- 1,500 a year, for a vacuum hose with a 304L flange at each end. This part is the flexible, gas-tight wall between them.
- Datum: one flange's sealing face; the other's is at 230 mm.
- Each hub offers a lip 113.5 mm across, from 20.1 to 22.6 mm (mirrored at the far end), with a 0.5 mm corner radius. Inside it, a seat rises 4 degrees inward to about 103 mm diameter. The joint must be reachable from outside.
- Room: within 130 mm diameter; claws need 12 to 24 mm behind each face free outside 115 mm.
- Clear bore: at least 90 mm.
- Movement, each alone: 30 mm in and 15 mm out, 15 degrees each way, or 15 mm sideways each way; 5,000 cycles.
- Axial rate: at most 20 N/mm.
- Pressure: 1 bar from outside, 0.3 bar from inside.
- Dry gases, high vacuum, 120 °C bake.

Vacuum wants a thick wall and the 20 N/mm limit a thin one. A single 0.25 mm ply of 316L suits both: one atmosphere bends the flanks to 0.1 × 12.75² / (2 × 0.25²) = 130 MPa, under the 170 MPa proof stress, and the rate works out at 13 N/mm. At 0.4 mm it would be 55 N/mm.

Seam-welded strip is hydroformed into 20 convolutions at 9 mm pitch, 100 mm inside and 126 mm outside. Round folds of 1.9 mm radius and flanks leaning 4 degrees leave 4.9 mm between crests; 30 mm of squeeze takes 1.5 mm of that.

Each end flank lies on the hub's seat, which with the lip takes most of its bending, and its edge is rolled over the lip into a cuff 114 mm outside. The part is 189 mm long, so each cuff ends 0.4 mm short of the lip's edge and leaves metal for a weld from outside. Cycle life is still to be tested.

The model, in CadQuery:

```python
"""Bellows. One cuff's edge is z = 0. The ply follows a zigzag of flanks, rounded at every root and crest."""

import cadquery as cq
from math import cos, radians, sin, tan

CONVOLUTIONS = 20
PITCH = 9
CREST_D = 126
ROOT_D = 100
PLY = 0.25  # one ply, with a lengthwise butt seam
LEAN = 4  # degrees, of every flank
CUFF_D = 114  # the end flank is rolled down over the hub's lip, and welded there
FOLDS = CONVOLUTIONS + 1
BELLOWS_L = FOLDS * PITCH
MEAN_R = (CREST_D + ROOT_D) / 4
HALF_DEPTH = (CREST_D - ROOT_D) / 4 - PLY / 2
SLOPE = tan(radians(LEAN))
FOLD_R = (PITCH / 4 * cos(radians(LEAN)) - HALF_DEPTH * sin(radians(LEAN))) / (1 - sin(radians(LEAN)))  # crests and roots, mid-ply
LIP_R = 0.5  # the cuff bends over it

cuff_r = (CUFF_D - PLY) / 2
corner_z = PITCH / 4 - (cuff_r - MEAN_R) * SLOPE


def bends(offset):
    """Start, middle and end of every bend, from z = 0 up, on the ply's face at this offset from mid-ply."""
    s, c = sin(radians(LEAN)), cos(radians(LEAN))

    # the cuff's bend over the lip
    half_turn = radians(90 - LEAN) / 2
    lip_x = cuff_r - LIP_R - PLY / 2
    lip_z = corner_z - (LIP_R + PLY / 2) * tan(half_turn)
    r = LIP_R + PLY / 2 + offset
    cuff = [
        (lip_x + r, lip_z),
        (lip_x + r * cos(half_turn), lip_z + r * sin(half_turn)),
        (lip_x + r * s, lip_z + r * c),
    ]
    arcs = [cuff]

    # roots and crests in turn
    for k in range(1, 2 * FOLDS):
        side = (-1) ** k
        x = MEAN_R + side * (HALF_DEPTH - FOLD_R)
        z = k * PITCH / 2
        r = FOLD_R + side * offset
        arcs.append([(x + side * r * s, z - r * c), (x + side * r, z), (x + side * r * s, z + r * c)])

    # the other cuff
    arcs.append([(x, BELLOWS_L - z) for x, z in reversed(cuff)])
    return arcs


profile = cq.Workplane("XZ").moveTo(cuff_r + PLY / 2, 0)
for start, middle, end in bends(PLY / 2):
    profile = profile.lineTo(*start).threePointArc(middle, end)
profile = profile.lineTo(cuff_r + PLY / 2, BELLOWS_L).lineTo(cuff_r - PLY / 2, BELLOWS_L)
for start, middle, end in reversed(bends(-PLY / 2)):
    profile = profile.lineTo(*end).threePointArc(middle, start)
profile = profile.lineTo(cuff_r - PLY / 2, 0).close()

result = profile.revolve(360, (0, 0, 0), (0, 1, 0))
```
